Two harnesses run from a wafer port down to its base, one in front of a column and one behind it. Each needs a closed, smooth way. One design should serve both places. Datum: the centre of the column's face, x across it, y away from it.

- The column's face is flat, 24 mm wide and 301 mm high, between a base and a head.
- The harness is 5 mm thick and runs at (−2, 29). It is laid in from the ends.
- Base and head each offer one M4 screw at (4, 45.5). The base's has a locating ring round it, 5.95 mm across, that enters 3 mm; the head's has none.
- The head above ends at y = 51.5.
- Operators see and touch the outside.
- 600 a year for the pair of places.

The column already closes one side, so a three-sided channel is enough. It is extruded in 6063-T6 with 2.2 mm walls, 24 mm wide and 50 mm deep, which stays under the head. The two outer corners are rounded to 8 mm for hands.

One port in the section, 8.4 mm across with a 3.3 mm bore, lies at the screw position. It is tapped M4 for 16 mm at both ends and opened to 6 mm for the ring. Because both ends are alike, the same piece turned end for end fits the other side of the column.

One screw at each end would let the channel swing, but its two open edges bear on the column's face and stop that. Those edges are stepped back by 0.6 mm on the outside for 1.5 mm, so a slight misfit shows as an even line.

The part in build123d (millimetres):

```python
"""Duct."""

from build123d import *

COLUMN_H = 301
PITCH = {1.6: 0.35, 2.5: 0.45, 3: 0.5, 4: 0.7, 5: 0.8, 10: 1}
COLUMN_IN = 145
COLUMN_OUT = 169
COLUMN_WALL = 2.2
DUCT_L = 50
DUCT_PORT = (161, 45.5)
PORT_THREAD = 16
RING_SEAT_D = 6
RING_SEAT = 3.3


def rect(x0, x1, y0, y1, r=0):
    with BuildSketch() as s:
        with Locations(((x0 + x1) / 2, (y0 + y1) / 2)):
            RectangleRounded(x1 - x0, y1 - y0, r) if r else Rectangle(x1 - x0, y1 - y0)
    return s.sketch


def discs(points, d):
    with BuildSketch() as s:
        with Locations(*points):
            Circle(d / 2)
    return s.sketch


def outline(*corners):
    """A polygon through (x, y) or (x, y, corner radius)."""
    with BuildSketch() as s:
        Polygon(*(c[:2] for c in corners), align=None)
        for x, y, r in (c for c in corners if len(c) == 3):
            fillet(s.vertices().sort_by_distance((x, y, 0))[0], r)
    return s.sketch


def corners_of(face, convex):
    found = []
    for v in face.vertices():
        p = Vector(v)
        ways = [e % 0 if (e @ 0 - p).length < 1e-5 else -(e % 1) for e in face.edges() if min((e @ 0 - p).length, (e @ 1 - p).length) < 1e-5]
        if len(ways) == 2 and ways[0].dot(ways[1]) > -0.998 and face.is_inside(p + (ways[0] + ways[1]).normalized() * 0.05) == convex:
            found.append(v)
    return found


def eased(sketch, outside=0, inside=0):
    """The sketch with its sharp outside and inside corners rounded."""
    faces = []
    for face in sketch.faces():
        for radius, convex in ((inside, False), (outside, True)):
            if radius and (corners := corners_of(face, convex)):
                face = face.fillet_2d(radius, corners)
        faces.append(face)
    return Sketch(faces)


def pad(sketch, z0, z1, on=Plane.XY, mode=Mode.ADD):
    extrude(on.offset(z0) * sketch, amount=z1 - z0, dir=on.z_dir, mode=mode)


def cut(sketch, z0, z1, on=Plane.XY):
    pad(sketch, z0, z1, on, Mode.SUBTRACT)


def drill(points, d, z0, z1, on=Plane.XY):
    cut(discs(points, d), z0, z1, on)


def ported(wall, ports):
    return wall + discs(ports, 8.4) - discs(ports, 4 - PITCH[4])


def duct_section():
    """Its open side, at y = 0, closes against the column, whose face has its centre at x = 157."""
    x0, x1, t = COLUMN_IN, COLUMN_OUT, COLUMN_WALL
    outer = outline((x0, 0), (x1, 0), (x1, DUCT_L, 8), (x0, DUCT_L, 8))
    inner = outline((x0 + t, -1), (x1 - t, -1), (x1 - t, DUCT_L - t, 8 - t), (x0 + t, DUCT_L - t, 8 - t))
    return eased(ported(outer - inner, [DUCT_PORT]), inside=0.8) - rect(x0 - 1, x0 + 0.6, -1, 1.5) - rect(x1 - 0.6, x1 + 1, -1, 1.5)


section = duct_section()
ports = [DUCT_PORT]

with BuildPart() as p:
    pad(section, 0, COLUMN_H)
    drill(ports, 4, 0, PORT_THREAD)
    drill(ports, 4, COLUMN_H - PORT_THREAD, COLUMN_H)
    drill(ports, RING_SEAT_D, 0, RING_SEAT)
    drill(ports, RING_SEAT_D, COLUMN_H - RING_SEAT, COLUMN_H)

result = p.part
```
